A plastic cap closes the end of a robot joint's round housing on a plane tilted 18.5° from square to the joint's axis, and the gap between them must keep out dust and splashes. Square to the axis, the housing's rim runs from 72.4 to 74.5 mm radius, the cap's edge reaches about 75.9 mm, and a locating lip on the cap, about 72.3 mm in radius, passes through the seal into the housing; the posts under its screws stop the cap 1.35 mm from the rim, measured square to the slanted plane. The seal is stuck to the cap, is opened now and then for repair, and is needed 10,000 times a year.

A round housing cut at 18.5° has an oval rim, so the seal is an oval too. Its length along the slope is the round size divided by cos 18.5°, or 5.4% more.

Across the slope it measures 145.2 mm inside and 151.4 mm outside; along it, about 153.1 and 159.6 mm. The inside clears the cap's lip by about 0.3 mm, and 1.9 mm of the rim's width is covered. The outside ends level with the cap's edge or just within it, so hardly any foam stands out to be caught. It is not out of reach, though: 1.2 mm of it lies bare outside the housing's wall, where a fingernail can still pick at it.

The housing's walls are not square to the slanted plane. Halfway through the 1.35 mm gap, their centre has moved uphill by 0.675 × tan 18.5° = 0.23 mm, and I shift the oval by that much. The cap's lip is slanted to the foam in the same way, so at the uphill end its clearance falls to about 0.1 mm.

Foam 2 mm thick is squeezed by about a third, which the cap's few screws can do without bowing it. It is flat, so a steel-rule die cuts it in one stroke.

CAD program (OpenSCAD, mm):

```openscad
// Large cap gasket. It lies flat on the housing's slanted rim, which is z = 0 here; the joint's axis passes through the origin, and x points up the slope.

$fn = 360;

MOUTH_RIM = 2.1;  // the wall round the rebate in which a large cap's locating lip lies
LIP_PLAY = 0.2;  // their play a side
GASKET = 2;
GASKET_SEATED = 1.35;

r = 74.5;  // barrel
mouth = 18.5;  // slant of the cap's seat

stretch = 1 / cos(mouth);
inner = r - MOUTH_RIM + LIP_PLAY;
outer = r + 1.2;
uphill = draft(GASKET_SEATED / 2, mouth);

function draft(length, angle = 1.5) = length * tan(angle);

module cap_gasket() {
    linear_extrude(GASKET)
        translate([uphill, 0])
            scale([stretch, 1])
                difference() {
                    circle(outer);
                    circle(inner);
                }
}

cap_gasket();
```
